Two supports, 160 mm apart, hold a helicopter's tail tube between the side plates of its frame. Design one that serves in both places.

Datum: the tube's axis.

- Tube: 30 mm outside, 1 mm wall, aluminium. A belt runs inside it, so nothing may reach far past the wall.
- Side plates: inner faces 57 mm to each side. Each has two holes for M4 screws, 5.5 and 14.5 mm below the axis.
- A separate cap closes over the tube from above. Its two M3 screws stand 19.5 mm to each side, and its lower face lies 0.5 mm above the axis.
- An M3 screw from below must pin the tube against sliding and turning.
- Load: 160 N across the tube, in any direction.
- The tube must lift out upward once the cap is off.

80 a year.

Since the tube lifts out upward, the support is a lower half-clamp that doubles as a spacer for the plates. It is milled from 6061 bar, 114 mm long, 12 mm thick and 19.5 mm deep.

The groove has the tube's own radius of 15 mm. The top face stops 0.5 mm below the axis, so a gap of 1 mm stays under the cap and its screws really squeeze the tube. Both M4 threads in each end are 9 mm deep. Two screws per side, 9 mm apart, also stop the saddle from rocking.

Under the groove 5 mm of metal remain, threaded M3 for the pin screw. That screw enters a hole in the tube, so the clamp's friction isn't alone in holding it. A window of 20 × 13 mm on each side takes out weight where the bar only links groove and plate. It leaves 3 mm or more above and below, ample for 160 N shared by both ends.

CAD program (FreeCAD, mm):

```python
"""Boom saddle."""

import math
import FreeCAD as App
import Part
from FreeCAD import Vector

X = Vector(1, 0, 0)
Z = Vector(0, 0, 1)
SIDES = (1, -1)  # port, starboard
FRAME_X = 57
BOOM_D = 30
SADDLE_T = 12
SADDLE_DEPTH = 20
SADDLE_SCREW_Z = (-5.5, -14.5)
CAP_SCREW_X = 19.5
PITCHES = {3: 0.5, 4: 0.7, 5: 0.8, 6: 1.0, 8: 1.25}


def hole(part, d, depth, way, *points):
    """Drills from each point along way."""
    for p in points:
        part = part.cut(Part.makeCylinder(d / 2, depth, Vector(*p), way))
    return part


def tapped(part, d, depth, way, *points):
    """A blind coarse thread, with its core drilled three pitches deeper."""
    part = hole(part, d, depth, way, *points)
    return hole(part, d - PITCHES[d], depth + 3 * PITCHES[d], way, *points)


def end_threads(part, *places, depth=9):
    """M4 into both ends of what lies between the side plates, at (y, z)."""
    for s in SIDES:
        part = tapped(part, 4, depth, X * -s, *((s * FRAME_X, y, z) for y, z in places))
    return part


y0 = -SADDLE_T / 2
seat_x = math.sqrt((BOOM_D / 2) ** 2 - 0.5 ** 2)
seat_start = Vector(seat_x, y0, -0.5)
seat_end = Vector(-seat_x, y0, -0.5)
outline = Part.makePolygon([
    seat_end,
    Vector(-FRAME_X, y0, -0.5),
    Vector(-FRAME_X, y0, -SADDLE_DEPTH),
    Vector(FRAME_X, y0, -SADDLE_DEPTH),
    Vector(FRAME_X, y0, -0.5),
    seat_start,
])
seat = Part.Arc(seat_start, Vector(0, y0, -BOOM_D / 2), seat_end).toShape()
saddle = Part.Face(Part.Wire(outline.Edges + [seat])).extrude(Vector(0, SADDLE_T, 0))

for x in (34, -34):
    window = Part.makeBox(20, SADDLE_T, 13, Vector(x - 10, y0, -10.25 - 6.5))
    corners = [e for e in window.Edges if e.BoundBox.YLength > SADDLE_T / 2]
    saddle = saddle.cut(window.makeFillet(4, corners))

saddle = end_threads(saddle, *((0, z) for z in SADDLE_SCREW_Z))
saddle = tapped(saddle, 3, 9, Z * -1, *((s * CAP_SCREW_X, 0, -0.5) for s in SIDES))
saddle = hole(saddle, 3, 6, Z, (0, 0, -SADDLE_DEPTH))

result = saddle.removeSplitter()
Part.show(result)
```
